- Function: takes torque from a pressed-on wheel and drives a servo's output gear.
- z = 0 is the wheel's underside. The wheel is 2.5 mm thick, with a 12-gap hole 5.18 mm across the tips and 4.5 mm at the roots.
- Output gear: 43 teeth, module 0.4, profile shift −0.5, axis 11 mm away, teeth from z −4.95 to −0.15.
- Two bronze bushes, bore 2.5 mm, 2.4 mm long, thrust faces at z 2.8 and z −8.6.
- A free-running gear, 3.4 mm long with a 2.51 mm bore, must turn on the same axis between z −8.6 and the teeth.
- At stall: 285 N at the teeth, 101 N at the wheel on a radius of 7.35 mm, both pushing the same way.
- Greased. Needed: 6,000 a year.

Centres of 11 mm with 43 teeth of module 0.4 give 12 teeth here. The teeth are 5 mm long, to cover the output gear's 4.8 mm. A shift of +0.5 strengthens their roots.

Pinion and shaft are one piece, turned, hobbed, case-hardened and ground. A bore for a separate pin would weaken the 4.2 mm root. Hard journals also suit the bronze.

The journals are 2.485 mm, which leaves 0.015 mm of play. The lower one is 5.75 mm long, so that the free gear runs on it above the bush. Length costs bending: about 165 N at the lower bush, 4.6 mm from the hub, gives 165 × 4.6 / 1.51 mm³ = 500 MPa. A 0.25 mm fillet eases that corner. Hardened steel bears this at an occasional stall.

Teeth cut down to 5.2 mm run on through the wheel and carry its torque. Plain hubs at each end take the thrust.

The part in build123d (millimetres):

```python
"""Third pinion."""

import math
from build123d import *

LEAD_IN = 0.3
SEAT_EDGE = 0.2
STAGES = [(0.3, 9, 43, 0.4, 0.015, 0.06), (0.3, 13, 47, 0.5, 0.015, 0.015), (0.3, 11, 49, 0.45, 0.015, 0.015), (0.4, 12, 43, 0.5, 0.008, 0.02)]  # 276 to 1
PRESSURE_ANGLE = 20
MOTOR_PINION, FIRST_PINION, SECOND_PINION, THIRD_PINION = [(m, z, shift, thin) for m, z, _, shift, thin, _ in STAGES]
CENTRE_BUSH = (2.5, 4)
SHAFT_PLAY, SHAFT_END_L, SHAFT_ROOT_R, THRUST_PLAY = 0.015, 2.3, 0.25, 0.05
STUB_D = {FIRST_PINION: 4.2, SECOND_PINION: 3.6, THIRD_PINION: 5.2}
HUB_D = {FIRST_PINION: 3.4, SECOND_PINION: 2.8, THIRD_PINION: 4.1}
STUB_HUB_L = 0.2
TEETH_HUB_L = 0.1
FIRST_Z = -0.75
THIRD_Z, THIRD_WHEEL_T, THIRD_PINION_T = 7.6, 2.5, 5
WELL_BUSH_Z = FIRST_Z - STUB_HUB_L - THRUST_PLAY
LONG_SHAFT_L = THIRD_Z - THIRD_PINION_T - TEETH_HUB_L - WELL_BUSH_Z - THRUST_PLAY + SHAFT_END_L
UP = (Align.CENTER, Align.CENTER, Align.MIN)


def polar(radius, degrees):
    return radius * math.cos(math.radians(degrees)), radius * math.sin(math.radians(degrees))


def rim(builder, z):
    """The edges that lie at height z."""
    return builder.edges().filter_by(lambda e: abs(e.bounding_box().min.Z - z) < 1e-4 and abs(e.bounding_box().max.Z - z) < 1e-4)


def circles(builder, z, d):
    return rim(builder, z).filter_by(GeomType.CIRCLE).filter_by(lambda e: abs(e.radius - d / 2) < 1e-4)


def tip_d(gear):
    module, teeth, shift, _ = gear
    return module * (teeth + 2 + 2 * shift)


def root_d(gear):
    module, teeth, shift, _ = gear
    return module * (teeth - 2.5 + 2 * shift)


def half_tooth(gear, radius, play=0):
    """Half the angle that an involute tooth takes up at a radius, with play on each flank."""
    module, teeth, shift, thinning = gear
    pitch, pressure = module * teeth / 2, math.radians(PRESSURE_ANGLE)
    thickness = module * (math.pi / 2 + 2 * shift * math.tan(pressure)) - thinning + 2 * play
    there = math.acos(min(pitch * math.cos(pressure) / radius, 1))
    return math.degrees(thickness / (2 * pitch) + math.tan(pressure) - pressure - math.tan(there) + there)


def toothed(gear):
    """A spur gear's outline, with a tooth on +X."""
    module, teeth, *_ = gear
    root, tip = root_d(gear) / 2, tip_d(gear) / 2
    start = max(root, module * teeth / 2 * math.cos(math.radians(PRESSURE_ANGLE)))
    flank = [(r, half_tooth(gear, r)) for r in (start + (tip - start) * f for f in (0, 0.15, 0.4, 0.7, 1))]
    foot, land, pitch = flank[0][1], flank[-1][1], 360 / teeth
    with BuildSketch() as outline:
        with BuildLine():
            for at in (k * pitch for k in range(teeth)):
                for side in (-1, 1):
                    Spline(*[polar(r, at + side * half) for r, half in flank])
                    if start > root:
                        Line(polar(root, at + side * foot), polar(start, at + side * foot))
                CenterArc((0, 0), tip, at - land, 2 * land)
                CenterArc((0, 0), root, at + foot, pitch - 2 * foot)
        make_face()
    return outline.sketch


def compound_pinion(gear, face, wheel):
    """Full teeth below z = 0, which is the shoulder; shortened teeth with a lead-in above it, for the wheel; a plain hub at each end."""
    with BuildPart() as pinion:
        Cylinder(STUB_D[gear] / 2, wheel, align=UP)
        chamfer(circles(pinion, wheel, STUB_D[gear]), LEAD_IN)
        extrude(toothed(gear), amount=wheel, mode=Mode.INTERSECT)
        extrude(toothed(gear), amount=-face)
        with Locations((0, 0, -face - TEETH_HUB_L)):
            Cylinder(HUB_D[gear] / 2, TEETH_HUB_L + face + wheel + STUB_HUB_L, align=UP)
    return pinion.part


gear = THIRD_PINION
face = THIRD_PINION_T
wheel = THIRD_WHEEL_T
bush = CENTRE_BUSH
below = LONG_SHAFT_L

d, low, high = bush[0] - SHAFT_PLAY, -face - TEETH_HUB_L, wheel + STUB_HUB_L
with BuildPart() as pinion:
    add(compound_pinion(gear, face, wheel))
    with Locations((0, 0, low - below)):
        Cylinder(d / 2, below + high - low + SHAFT_END_L, align=UP)
    fillet(circles(pinion, low, d) + circles(pinion, high, d), SHAFT_ROOT_R)
    chamfer(circles(pinion, low - below, d) + circles(pinion, high + SHAFT_END_L, d), SEAT_EDGE)

result = pinion.part
```
